- Job: carry a holding magnet and its driver board on a desktop robot's wrist.
- Datum: magnet axis at the magnet's rear face; x along the board, y rearward, z up. Sizes in mm.
- Magnet: 20 diameter, pole face at y = −15, foremost. M3 × 10 screw from behind, 5 deep thread, washers 7 wide and 1.5 thick.
- Board: y 0 to 1.6, x −30 to 10, z ±10. Ears R2.2 at x −20, z ±10, holed for 2 × 6 screws, and at x 10, z 0. Plug pushed on at x −26. Pads at x −11, z −4 and −6, soldered from behind.
- Wrist slot: takes a tongue 3.4 thick, top at z 24.3, y −2 to 26, width 29.5 narrowing to 21. The 4 thick floor is open 16 wide to y 15.5. M4 lock screw rises at y 19.
- Load: 65 N forward on the axis; 76 °C at the screw.
- 300 a year.

Lasting heat of 76 °C rules out PLA and PETG, so I print it in ABS, tongue on the bed to keep that face flat.

The magnet screw bears on 3 mm of back wall, which leaves 10 − 1.5 − 3 − 1.6 = 3.9 mm in the thread. The pull thus bypasses the board.

The neck is 14 mm wide to pass the floor opening and 9 mm deep: 65 × 20.9 / 189 = 7.2 MPa across the layers. An R3 fillet eases its tensioned rear corner, and a gusset runs down past the screw. A blind seat, 4.4 mm wide and 1.8 mm deep, takes the lock screw, because the load pulls the tongue out of its slot.

A U-shaped hood, 20.8 mm inside, clears the magnet by 0.4 mm and is open toward the board, which slides in from that side. Bosses back its two screw ears, and a ledge backs its end when the plug is pushed on. A 7 mm window reaches the solder pads.

The model, in CadQuery:

```python
"""Holder."""

import math
import cadquery as cq

POT_D = 20
POT_H = 15
LEAD_IN = 0.3
BOARD_W = 20
BOARD_T = 1.6
BOARD_END = 10
EAR_R = 2.2
EAR_BLEND = 0.6
EAR_X = -20
EARS = [(EAR_X, BOARD_W / 2), (EAR_X, -BOARD_W / 2)]
COIL_PAD_CENTRE = (-11, -5)
PICK_DISTANCE = 22.5  # from the rear face, the neck's middle plane, to the pole face
REAR_Y = PICK_DISTANCE - POT_H
HOOD_BORE = POT_D + 0.8
HOOD_WALL = 2.3
HOOD_R = HOOD_BORE / 2 + HOOD_WALL
HOOD_START = -11.7
HOOD_FRONT = -12
HOOD_EDGE = 0.6
BLOCK_FRONT = -2
RIM_FRONT = -0.4
RECESS_TOP = 13.2
BODY_START = -32.5
BODY_TOP = 15.2
BODY_BOTTOM = -13.6
BODY_H = BODY_TOP - BODY_BOTTOM
BODY_CORNER = 2.5
REAR_AT_START = 5.4  # the back wall tapers from the neck to both ends
REAR_AT_END = 2.8
REAR_CHAMFER = 1.5
SLOT_PLAY = 0.4  # the slot only houses the board's end and bears no load
SLOT_LEAD_IN = 0.6
SLOT_LEAD_IN_ARC = 140
SIDE_PLAY = 0.4
RELIEF_START = -30.5
RELIEF_BOTTOM = -12.4
RELIEF_DEPTH = 1.5
BOSS_W = 4.8
LEDGE_L = 2  # bears the board's end when the plug is pushed in
LEDGE_W = 16
PILOT_D = 1.7
SEAT_T = 3  # of back wall under the magnet screw's washers: the pull goes from the screw into the holder, past the board
SEAT_HOLE_D = 3.6
SEAT_BORE_D = 7.8
SOLDER_WINDOW_D = 7  # the coil leads are soldered through it from behind
NECK_W = 14
NECK_T = 9
NECK_CORNER = 1
NECK_BLEND = 1.5
NECK_ROOT = 3  # behind the neck, under the plate, where the magnet's pull opens the layers
GUSSET_H = 20  # down past the magnet screw
PLATE_TOP = 24.3
PLATE_T = 3.4
PLATE_FRONT = -2
PLATE_L = 28
PLATE_W = 29.5  # the plate slides into the wrist's tapered slot
PLATE_TIP_W = 21
PLATE_CORNER = 4.5
PLATE_TIP_CORNER = 3.5
PLATE_EDGE = 0.4
LOCK_SEAT_D = 4.4  # the wrist's M4 thumb screw rises through the floor of its slot into this seat and locks the tool in
LOCK_SEAT_DEPTH = 1.8
LOCK_SEAT_Y = 19

neck_front, neck_rear = REAR_Y - NECK_T / 2, REAR_Y + NECK_T / 2
plate_under = PLATE_TOP - PLATE_T

# back wall
plan = [(BODY_START, BLOCK_FRONT), (HOOD_R, BLOCK_FRONT), (HOOD_R, REAR_AT_END), (NECK_W / 2, REAR_Y),
        (-NECK_W / 2, REAR_Y), (BODY_START, REAR_AT_START)]
outline = (
    cq.Workplane("XZ")
    .moveTo(BODY_START, BODY_BOTTOM)
    .rect(HOOD_R - BODY_START, BODY_H, centered=False)
    .extrude(REAR_Y, both=True)
    .edges("|Y").fillet(BODY_CORNER)
)
holder = (
    cq.Workplane("XY", origin=(0, 0, BODY_BOTTOM))
    .polyline(plan).close()
    .extrude(BODY_H)
    .faces(">Z").edges().filter(lambda edge: edge.Center().y > REAR_AT_END)
    .chamfer(REAR_CHAMFER)
    .intersect(outline)
)

# hood, open toward the board
board = cq.Workplane("XZ", origin=(0, BOARD_T, 0))
hood = (
    cq.Workplane("XZ", origin=(0, BLOCK_FRONT, 0))
    .moveTo(HOOD_START, HOOD_R)
    .lineTo(0, HOOD_R)
    .threePointArc((HOOD_R, 0), (0, -HOOD_R))
    .lineTo(HOOD_START, -HOOD_R)
    .close()
    .extrude(BLOCK_FRONT - HOOD_FRONT)
)
bore = (
    board
    .moveTo(-HOOD_R, HOOD_BORE / 2)
    .lineTo(0, HOOD_BORE / 2)
    .threePointArc((HOOD_BORE / 2, 0), (0, -HOOD_BORE / 2))
    .lineTo(-HOOD_R, -HOOD_BORE / 2)
    .close()
    .extrude(BOARD_T - HOOD_FRONT)
)
hood_centre = cq.Vertex.makeVertex(0, HOOD_FRONT, 0)
holder = (
    holder.union(hood).cut(bore)
    .faces("<Y").edges()
    .filter(lambda edge: math.isclose(edge.distance(hood_centre), HOOD_BORE / 2, abs_tol=1e-3))
    .chamfer(LEAD_IN)
    .faces("<Y").edges()
    .filter(lambda edge: math.isclose(edge.distance(hood_centre), HOOD_R, abs_tol=1e-3))
    .fillet(HOOD_EDGE)
)

# recess under the top rim
corner = cq.Workplane("XY", origin=(BODY_START, BLOCK_FRONT, BODY_BOTTOM))
holder = (
    holder
    .cut(corner.box(HOOD_START - BODY_START, RIM_FRONT - BLOCK_FRONT, BODY_H, centered=False))
    .cut(corner.box(HOOD_START - BODY_START, BOARD_T - BLOCK_FRONT, RECESS_TOP - BODY_BOTTOM, centered=False))
)

# slot for the board's end, with a window for its third ear
slot = board.rect(BOARD_END + SIDE_PLAY, HOOD_BORE, centered=(False, True)).extrude(BOARD_T + SLOT_PLAY)
window = board.rect(HOOD_R, 2 * (EAR_R + EAR_BLEND), centered=(False, True)).extrude(BOARD_T + SLOT_PLAY)
lead_in = (  # lead-in round the slot's mouth
    cq.Workplane("XY")
    .polyline([(HOOD_BORE / 2, -SLOT_PLAY), (HOOD_BORE / 2 + SLOT_LEAD_IN, -SLOT_PLAY),
               (HOOD_BORE / 2, -SLOT_PLAY - SLOT_LEAD_IN)])
    .close()
    .revolve(SLOT_LEAD_IN_ARC, (0, 0, 0), (0, 1, 0))
    .rotate((0, 0, 0), (0, 1, 0), -SLOT_LEAD_IN_ARC / 2)
)
holder = holder.cut(slot.union(window)).cut(lead_in)

# relief behind the board, which leaves a boss under each ear and a ledge under the socket's end
bosses = (
    board
    .pushPoints([(x, z + math.copysign(BOSS_W / 2, z)) for x, z in EARS])
    .slot2D(2 * BOSS_W, BOSS_W, 90)
    .extrude(-RELIEF_DEPTH)
)
ledge = board.moveTo(RELIEF_START, 0).rect(LEDGE_L, LEDGE_W, centered=(False, True)).extrude(-RELIEF_DEPTH)
relief = (
    board
    .moveTo(RELIEF_START, RELIEF_BOTTOM)
    .rect(HOOD_START - RELIEF_START, RECESS_TOP - RELIEF_BOTTOM, centered=False)
    .extrude(-RELIEF_DEPTH)
    .cut(bosses)
    .cut(ledge)
)
holder = (
    holder.cut(relief)
    .copyWorkplane(board)
    .pushPoints(EARS)
    .cskHole(PILOT_D, PILOT_D + 2 * LEAD_IN, 90, depth=REAR_Y)
    .pushPoints([COIL_PAD_CENTRE])
    .hole(SOLDER_WINDOW_D, depth=REAR_Y)
)

# neck, with a gusset down the back wall
neck = (
    cq.Workplane("YZ")
    .polyline([(REAR_Y, BODY_TOP - REAR_CHAMFER - GUSSET_H), (neck_rear, BODY_TOP - REAR_CHAMFER), (neck_rear, plate_under),
               (neck_front, plate_under), (neck_front, BODY_TOP - REAR_CHAMFER)])
    .close()
    .extrude(NECK_W / 2, both=True)
    .edges("|Z and <Y").fillet(NECK_CORNER)
)

# blend round the neck's root; it runs out in the back wall's chamfer
blend_path = (
    cq.Workplane("XY", origin=(0, 0, BODY_TOP))
    .moveTo(NECK_W / 2, REAR_Y)
    .lineTo(NECK_W / 2, neck_front + NECK_CORNER)
    .tangentArcPoint((NECK_W / 2 - NECK_CORNER, neck_front), relative=False)
    .lineTo(-NECK_W / 2 + NECK_CORNER, neck_front)
    .tangentArcPoint((-NECK_W / 2, neck_front + NECK_CORNER), relative=False)
    .lineTo(-NECK_W / 2, REAR_Y)
)
blend_mid = NECK_BLEND * (1 - math.sqrt(0.5))
blend_limit = (
    cq.Workplane("XY", origin=(0, 0, BODY_TOP - REAR_CHAMFER))
    .polyline(plan).close()
    .extrude(REAR_CHAMFER + NECK_BLEND, taper=45)
)
blend = (
    cq.Workplane("XZ", origin=(0, REAR_Y, 0))
    .moveTo(NECK_W / 2, BODY_TOP)
    .lineTo(NECK_W / 2 + NECK_BLEND, BODY_TOP)
    .threePointArc((NECK_W / 2 + blend_mid, BODY_TOP + blend_mid), (NECK_W / 2, BODY_TOP + NECK_BLEND))
    .close()
    .sweep(blend_path)
    .intersect(blend_limit)
)
holder = holder.union(neck).union(blend)

# seat for the magnet screw, from behind
seat = cq.Workplane("ZX", origin=(0, BOARD_T + SEAT_T, 0))
holder = (
    holder.cut(seat.circle(SEAT_BORE_D / 2).extrude(neck_rear))
    .copyWorkplane(seat)
    .cskHole(SEAT_HOLE_D, SEAT_HOLE_D + 2 * LEAD_IN, 90, depth=SEAT_T)
    .edges("%ELLIPSE").edges(cq.selectors.NearestToPointSelector((0, REAR_Y, 0)))
    .chamfer(LEAD_IN)
)

# mounting plate
plate = (
    cq.Workplane("XY", origin=(0, 0, plate_under))
    .polyline([(-PLATE_W / 2, PLATE_FRONT), (PLATE_W / 2, PLATE_FRONT),
               (PLATE_TIP_W / 2, PLATE_FRONT + PLATE_L), (-PLATE_TIP_W / 2, PLATE_FRONT + PLATE_L)])
    .close()
    .extrude(PLATE_T)
    .edges("|Z and <Y").fillet(PLATE_CORNER)
    .edges("|Z and >Y").fillet(PLATE_TIP_CORNER)
    .faces("|Z").edges().chamfer(PLATE_EDGE)
)
holder = (
    holder.union(plate)
    .edges(cq.selectors.NearestToPointSelector((0, neck_rear, plate_under)))
    .fillet(NECK_ROOT)
)

# seat for the wrist's lock screw, in the plate's underside
lock_seat = (
    cq.Workplane("XY", origin=(0, LOCK_SEAT_Y, plate_under))
    .circle(LOCK_SEAT_D / 2)
    .extrude(LOCK_SEAT_DEPTH)
)
holder = (
    holder.cut(lock_seat)
    .edges(cq.selectors.NearestToPointSelector((0, LOCK_SEAT_Y, plate_under)))
    .chamfer(LEAD_IN)
)

result = holder
```
